Design the driven gear on the input of a hollow reducer; one per robot, 300 a year.

Take the end face of the reducer's input shaft as datum. The shaft is Ø42 outside with a 29 mm bore, and has six M3 threads, 4.5 mm deep, on a 35.5 mm circle. A fixed cable sleeve, Ø27.5, passes through the middle. The driving pinion has 27 teeth of module 1, 20° pressure angle, on an axis 37 mm away. Its teeth run from 8.5 mm behind the datum to 1.5 mm ahead of it.

Behind the shaft, fixed screw heads begin 12.3 mm from the datum. Ahead, the reducer's body begins at 6 mm.

Torque is 1.1 N m rated, with short peaks near three times that, in both directions at up to 3,450 rpm. The gears run in grease. Keep the play small, since it shows at the tool.

Centres of 37 mm and a 27-tooth pinion leave 2×37 − 27 = 47 teeth. The tooth force is only 1.1/0.0235 = 47 N, so room and wear set the shape, not strength.

The wheel is 10 mm wide: 8 mm behind the shaft's face, and 2 mm reaching forward over its Ø42 rim as a centring register. With the M3 heads it ends 11 mm behind the face, 1.3 mm short of the fixed screws. The teeth overlap the pinion's by 9.5 mm.

The 29 mm bore clears the sleeve by 0.75 mm all round. Six M3 screws clamp the wheel to the shaft, and the register, ground to H7, keeps it true. That matters, as runout would eat the mesh's small play. Teeth are thinned only 0.08 mm.

I use 42CrMo4, turned, drilled and hobbed, with hardened teeth because it reverses at speed for two shifts a day. Hobbing needs no special tool at module 1.

CAD program (build123d, mm):

```python
"""Roll wheel. The end face of the reducer's input shaft, the brief's datum, is at z = -33.5; ahead, toward the reducer's body, is +z."""

import math
from typing import NamedTuple
from build123d import *

LEAD_IN = 0.5
PITCH = {3: 0.5, 4: 0.7, 5: 0.8, 6: 1, 8: 1.25, 10: 1.5, 12: 1.75, 16: 1.5, 25: 1.5, 32: 1.5, 40: 1.5}
CLEAR = {3: 3.4, 4: 4.5, 5: 5.5, 6: 6.6, 8: 9, 10: 11, 12: 13.5, 16: 18}


class Holes(NamedTuple):
    """Like holes in a face. kind: clear, ream, tap or tap through; sink: a counterbore's diameter and depth."""
    face: Plane
    spots: list
    d: float
    depth: float
    kind: str = "clear"
    sink: tuple = (0, 0)

    def seats(self, frame=Location(), lift=0):
        return [frame * self.face.location * Pos(x, y, lift - self.sink[1]) for x, y in self.spots]

    def cutters(self):
        steps = [self.sink] * bool(self.sink[0]) + [(self.d, self.depth)]
        if self.kind == "tap":
            steps.append((self.d - PITCH[self.d], self.depth + 2 * PITCH[self.d]))
        tool = Bore(Plane.XY, steps, 0).cutters()[0]
        return [self.face.location * Pos(x, y) * tool for x, y in self.spots]


class Bore(NamedTuple):
    """A stepped bore in a face: (diameter, depth) of each step, each with a lead-in."""
    face: Plane
    steps: list
    lead: float = LEAD_IN

    def cutters(self):
        points, top = [(0, 0)], 0
        for d, depth in self.steps:
            points += [(d / 2 + self.lead, -top)] * bool(self.lead) + [(d / 2, -top - self.lead), (d / 2, -depth)]
            top = depth
        return [self.face.location * revolved(*points, (0, -top))]


class Turned(NamedTuple):
    """A turned shape from z = start upward: (diameter, up to z) of each step outside and inside."""
    start: float
    outside: list
    inside: list

    def contour(self, inner=False):
        """(radius, z) along one side, with a lead-in on every proud corner."""
        steps, way = (self.inside, -1) if inner else (self.outside, 1)
        points, z = [], self.start
        for k, (d, end) in enumerate(steps):
            low, high = (d > 0 and (not 0 <= n < len(steps) or way * (d - steps[n][0]) >= 2 * LEAD_IN) for n in (k - 1, k + 1))
            points += [(d / 2 - way * LEAD_IN, z), (d / 2, z + LEAD_IN)] if low else [(d / 2, z)]
            points += [(d / 2, end - LEAD_IN), (d / 2 - way * LEAD_IN, end)] if high else [(d / 2, end)]
            z = end
        return list(dict.fromkeys(points))

    def solid(self):
        return revolved(*self.contour(), *self.contour(True)[::-1])


def top(z, x=0, y=0):
    return Plane((x, y, z), (1, 0, 0), (0, 0, 1))


def under(z, x=0, y=0):
    return Plane((x, y, z), (1, 0, 0), (0, 0, -1))


def polar(r, angle):
    return r * math.cos(math.radians(angle)), r * math.sin(math.radians(angle))


def ring(circle, count, start=0):
    return [polar(circle / 2, start + 360 * k / count) for k in range(count)]


def outline(*corners):
    """A face through corners (x, y) or (x, y, radius)."""
    points, bends = [Vector(*c[:2]) for c in corners], []
    for k, p in enumerate(points):
        a, b = (points[k - 1] - p).normalized(), (points[(k + 1) % len(points)] - p).normalized()
        r, half = sum(corners[k][2:]), math.radians(a.get_angle(b)) / 2
        bends.append((p + a * (r / math.tan(half)), p + (a + b).normalized() * (r / math.sin(half) - r), p + b * (r / math.tan(half))) if r else (p,))
    edges = []
    for bend, following in zip(bends, bends[1:] + bends[:1]):
        if len(bend) > 1:
            edges.append(Edge.make_three_point_arc(*bend))
        if (following[0] - bend[-1]).length > 1e-6:
            edges.append(Edge.make_line(bend[-1], following[0]))
    face = Face(Wire(edges))
    return face if face.normal_at().Z > 0 else outline(*corners[::-1])


def revolved(*corners):
    return Solid.revolve(Plane.XZ * outline(*corners), 360, Axis.Z)


def prism(plane, face, length):
    return Solid.extrude(plane * face, plane.z_dir * length)


def machine(*features):
    """Cuts bores and holes into the part being built."""
    for feature in features:
        add(feature.cutters(), mode=Mode.SUBTRACT)


def cut(*solids):
    add(list(solids), mode=Mode.SUBTRACT)


HOLLOW_IN = (42, -33.5)
HOLLOW_BORE = 29
HOLLOW_IN_TAPS = Holes(under(HOLLOW_IN[1]), ring(35.5, 6), 3, 4.5, "tap")
MODULE = 1
WHEEL_TEETH = 47
BACKLASH = 0.08
WHEEL = Turned(HOLLOW_IN[1] - 8, [(MODULE * (WHEEL_TEETH + 2), HOLLOW_IN[1] + 2)], [(HOLLOW_BORE, HOLLOW_IN[1]), (HOLLOW_IN[0], HOLLOW_IN[1] + 2)])
WHEEL_HOLES = Holes(under(WHEEL.start), HOLLOW_IN_TAPS.spots, CLEAR[3], 8)


def flank(teeth, module, steps):
    """(radius, half the tooth's angle in degrees) from root to tip of a 20 degree involute."""
    pitch = module * teeth / 2
    base, root = pitch * math.cos(math.radians(20)), pitch - 1.25 * module
    unrolled = lambda r: math.tan(a := math.acos(min(base / r, 1))) - a
    radii = [root + 2.25 * module * k / steps for k in range(steps + 1)]
    return [(r, math.degrees((math.pi * module / 2 - BACKLASH) / (2 * pitch) + unrolled(pitch) - unrolled(r))) for r in radii]


def tooth_gaps(teeth, start, end):
    side = [polar(r, 180 / teeth - a) for r, a in flank(teeth, MODULE, 4)]
    with BuildSketch() as gap:
        with BuildLine():
            Spline(*side)
            Polyline(side[-1], (side[-1][0] + 1, side[-1][1]), (side[-1][0] + 1, 0))
            Line(side[0], (side[0][0], 0))
            mirror(about=Plane.XZ)
        make_face()
    return [prism(top(start).rotated((0, 0, 360 * (k + 0.5) / teeth)), gap.face(), end - start) for k in range(teeth)]


with BuildPart() as wheel:
    add(WHEEL.solid())
    cut(*tooth_gaps(WHEEL_TEETH, WHEEL.start, WHEEL.outside[0][1]))
    machine(WHEEL_HOLES)

result = wheel.part
```
